This beam holds one arm's drive under the top of a welded steel robot frame. Measure from the middle of its line, the point nearest the robot's axis.

- One end enters a square frame corner. The side rail's face crosses the line at 504 mm, at 30° to it. The front rail's face, square to the first, crosses at 556 mm.
- The other end meets a neighbouring beam's side at 211 mm, at 60° to the line.
- A third beam butts against its inner side, 38 mm from the line.
- Two 19 mm sleeves pass vertically through it, 67.5 mm toward the corner: one 7 mm inward of the line, one 25 mm outward.

Its top is flush with the frame. The drive's machined seats lie 36 mm below that. The drive weighs 4.3 kg and twists the beam with 9.6 N m, and with about 20 N m in a crash. Ten a year.

A closed section suits a beam that is mainly twisted. I use 76 × 35 mm S235 tube with 1.5 mm walls: 76 mm puts its inner side 38 mm from the line, and 35 mm leaves 1 mm for the sleeves' seats to stand below it. A crash's 20 N m gives 20,000/(2 × 74.5 × 33.5 × 1.5) = 2.7 MPa of shear.

76 × 35 mm is not a usual stock size. Two equal channels are folded from 1.5 mm sheet and seam-welded along the middle of the 35 mm sides, with the seams ground flush.

The tube is sawn 60° off square at the corner end and 30° off square at the other. The first cut leaves a long point that would run into the front rail, so the point is milled back square to that cut. The end then fits both faces of the corner.

Two 19.3 mm holes go through both walls in a drilling jig. They give the sleeves 0.3 mm of play for welding in.

Once its ends and sleeves are welded the tube is closed, and without a vent, hot air trapped inside can blow through the last bead. A 4 mm hole lets it out. It is drilled through the lower wall before welding, on the line and 100 mm from the middle, away from the corner.

The model, in CadQuery:

```python
"""Right carrier."""

import math
import cadquery as cq

BASE_R = 150  # shoulder circle
CHAINS = (-90, 150, 30)  # the way each arm points: front, rear left, right
FRAME = 890
FRAME_X, FRAME_Y = -21, -16  # middle of the frame from the robot's axis
TUBE, TUBE_R = 50, 3
WALL = 1.5
CARRIER_W, CARRIER_H = 76, 35
CARRIER_R = (BASE_R, BASE_R, BASE_R - 9)  # the right-hand carrier runs into the frame's corner
BOLT_GAP = 32
SLEEVE_D = 19
SLEEVE_PLAY = 0.3
VENT_D, VENT_AT = 4, 100  # lets the air out while the closed tube is welded
RIGHT = FRAME_X + FRAME / 2
FRONT = FRAME_Y - FRAME / 2
BRACKET_T = 32
BRACKET_GAP = 42  # from the bracket's face to the arm
ARM_T = 19


def along_carrier(chain, normal, distance):
    """Where a carrier's axis meets the line at that distance along a normal: the place along the carrier, and the mitre's slope."""
    slant = math.radians(normal - CHAINS[chain])
    place = (distance - CARRIER_R[chain] * math.cos(slant)) / math.sin(slant)
    return place, math.cos(slant) / math.sin(slant)


def carrier_bolts(chain):
    return [(-ARM_T / 2 - BRACKET_GAP - BRACKET_T / 2, CARRIER_R[chain] - BASE_R + side * BOLT_GAP / 2) for side in (-1, 1)]


# The carrier runs from the right rail of the frame to the flank of the next carrier
start, start_slope = along_carrier(2, 0, RIGHT - TUBE)
end, end_slope = along_carrier(2, CHAINS[1], CARRIER_R[1] - CARRIER_W / 2)
nose, nose_slope = along_carrier(2, -90, -FRONT - TUBE)  # the point is cut back to the front rail

# Sawn outline seen from above, wider than the tube
point_y = (nose - start) / (start_slope - nose_slope)
outline = (
    cq.Workplane("XY")
    .polyline([
        (start - CARRIER_W * start_slope, -CARRIER_W),
        (end - CARRIER_W * end_slope, -CARRIER_W),
        (end + CARRIER_W * end_slope, CARRIER_W),
        (nose + CARRIER_W * nose_slope, CARRIER_W),
        (start + point_y * start_slope, point_y),
    ])
    .close()
    .extrude(CARRIER_H, both=True)
)

length = 2 * (max(abs(start), abs(end)) + 2 * CARRIER_W)
bore = (
    cq.Workplane("XY")
    .box(length, CARRIER_W - 2 * WALL, CARRIER_H - 2 * WALL)
    .edges("|X")
    .fillet(TUBE_R - WALL)
)
sleeve_holes = (
    cq.Workplane("XY")
    .pushPoints(carrier_bolts(2))
    .circle((SLEEVE_D + SLEEVE_PLAY) / 2)
    .extrude(CARRIER_H, both=True)
)
# through the lower wall only
vent = (
    cq.Workplane("XY", origin=(VENT_AT, 0, -CARRIER_H / 2))
    .circle(VENT_D / 2)
    .extrude(WALL)
)

result = (
    cq.Workplane("XY")
    .box(length, CARRIER_W, CARRIER_H)
    .edges("|X")
    .fillet(TUBE_R)
    .cut(bore)
    .intersect(outline)
    .cut(sleeve_holes)
    .cut(vent)
)
```
